Plates and pot lids stand on edge in our wooden rack and lean against upright pegs. This note covers one peg; we need 120,000 a year, all alike.

The peg stands in a blind, vertical socket in the top of a pine rail. Measured from the rail's top face, the socket is 10 mm in diameter and 25 mm deep, flat-bottomed, with a 0.5 mm chamfer at its mouth. The next peg along the rail is 73 mm away, and the space between them must stay at least 55 mm clear.

To keep a 300 mm plate from toppling, the peg must reach at least 70 mm above the rail; the rack's height limit allows 95 mm. Rims come down from above and often land on the tip. A hand may push 50 N sideways at the tip or pull 100 N upwards. Crockery is put in damp, and the rack may fall off a worktop.

Bending at the socket mouth decides the material. With the tip 81 mm above the rail, 50 N gives 50 × 81.5/95 ≈ 43 MPa in a 9.9 mm rod. Beech takes roughly 100 MPa, which leaves a reserve for knocks. The gap to the next peg is 63 mm.

The peg is 105 mm long: 81 mm above the rail and 24 mm in the socket, with 1 mm left below for surplus glue. The 0.1 mm of play makes room for a water-resistant glue film. A 100 N pull loads that film to only about 0.14 MPa.

The tip tapers at 25° to the axis over 3 mm and ends in a 1.5 mm round, so a rim that catches its edge slides into the slot. The foot has only a 0.5 mm edge break, because it must bear on the socket wall as deep as possible.

Sanded rod is fed through a collet, and one blade shapes the tip and parts the peg off. Tumbling breaks the edges. There is no shoulder, so the stock surface stays uncut.

CAD program (CadQuery, mm):

```python
"""Peg. Stands on its foot at z = 0."""

from math import radians, tan
import cadquery as cq

EDGE_BREAK = 0.5  # left by tumbling
PEG_PLAY = 0.1  # the rod is sanded this much under its socket
GLUE_ROOM = 1  # between a rod's end and the socket's floor
TIP_LENGTH = 3
TIP_ANGLE = 25  # from the peg's axis
TIP_ROUND = 1.5
TIP_INSET = TIP_LENGTH * tan(radians(TIP_ANGLE))
PEG_HEIGHT = 81  # above the rail
PEG_SOCKET_D = 10  # for dowel rod of nominal 10 mm
PEG_SOCKET_DEPTH = 25  # spreads a push at the tip over enough pine
PEG_D = PEG_SOCKET_D - PEG_PLAY
PEG_SEAT = PEG_SOCKET_DEPTH - GLUE_ROOM
PEG_LENGTH = PEG_HEIGHT + PEG_SEAT

peg = (
    cq.Workplane("XZ")
    .moveTo(0, 0)
    .lineTo(PEG_D / 2, 0)
    .lineTo(PEG_D / 2, PEG_LENGTH - TIP_LENGTH)
    .lineTo(PEG_D / 2 - TIP_INSET, PEG_LENGTH)
    .lineTo(0, PEG_LENGTH)
    .close()
    .revolve(360, (0, 0, 0), (0, 1, 0))
)

# The tip guides a plate's rim into the slot
peg = peg.faces(">Z").edges().fillet(TIP_ROUND)

# The foot keeps its full diameter, to bear deep in the socket
peg = peg.faces("<Z").edges().fillet(EDGE_BREAK)

result = peg
```
